- Protects a bare chip die when someone leans on the heat sink above it.
- Datum: centre of the die and top of its package. The package is 25 square; the die is 11 square and stands 0.8 proud.
- The sink's flat underside rests on the die through an 11.5 square film, 0.1 thick, which can melt thinner. The sink is 43.3 x 43.4.
- Two springs on one diagonal clamp the sink with 21.6 N, centred on the die, so it can rock about that diagonal.
- A careless push is 20 N, down on a free corner or sideways.
- In normal running the die must keep the whole clamping force.
- About 100 °C at the die; 100,000 a year.

Without a stop, 21.6 × 7.8 / 22.9 = 7 N on a free corner rocks the sink over the die's corner. The frame gives it a wider footing. It covers the full 25 square package, so the rocking edge moves out to 17.5 from the centre and further tipping takes 21.6 × 17.5 / 13.2 = 29 N.

It is 0.5 thick, so it hangs 0.4 above the package and still 0.3 if the film melts to nothing. It therefore takes no load until the sink tilts about 2.4°, or 1.8° with the film gone.

The 12 square window leaves 0.5 round the die and 0.25 round the film. Silicone of 70 Shore A stands the heat and lands softly on the package. A self-adhesive sheet sticks to the sink and is cut complete on a steel-rule die, with 0.5 corner radii.

CAD program (CadQuery, mm):

```python
"""Die frame. Stuck to the sink round the die: it stops the sink when a hand tips or pushes it.

Origin: centre of the die, at the frame's underside, which hangs 0.4 above the top of the package.
"""

import cadquery as cq

CHIP = 25
PAD_R = 0.5
FRAME, FRAME_WINDOW, FRAME_T = CHIP, 12, 0.5  # stock sheet, thinner than the die, so the die keeps the springs' force when the pad has melted thin

window = (
    cq.Workplane("XY")
    .rect(FRAME_WINDOW, FRAME_WINDOW)
    .extrude(FRAME_T)
    .edges("|Z")
    .fillet(PAD_R)
)

frame = (
    cq.Workplane("XY")
    .rect(FRAME, FRAME)
    .extrude(FRAME_T)
    .edges("|Z")
    .fillet(PAD_R)
    .cut(window)
)

result = frame
```
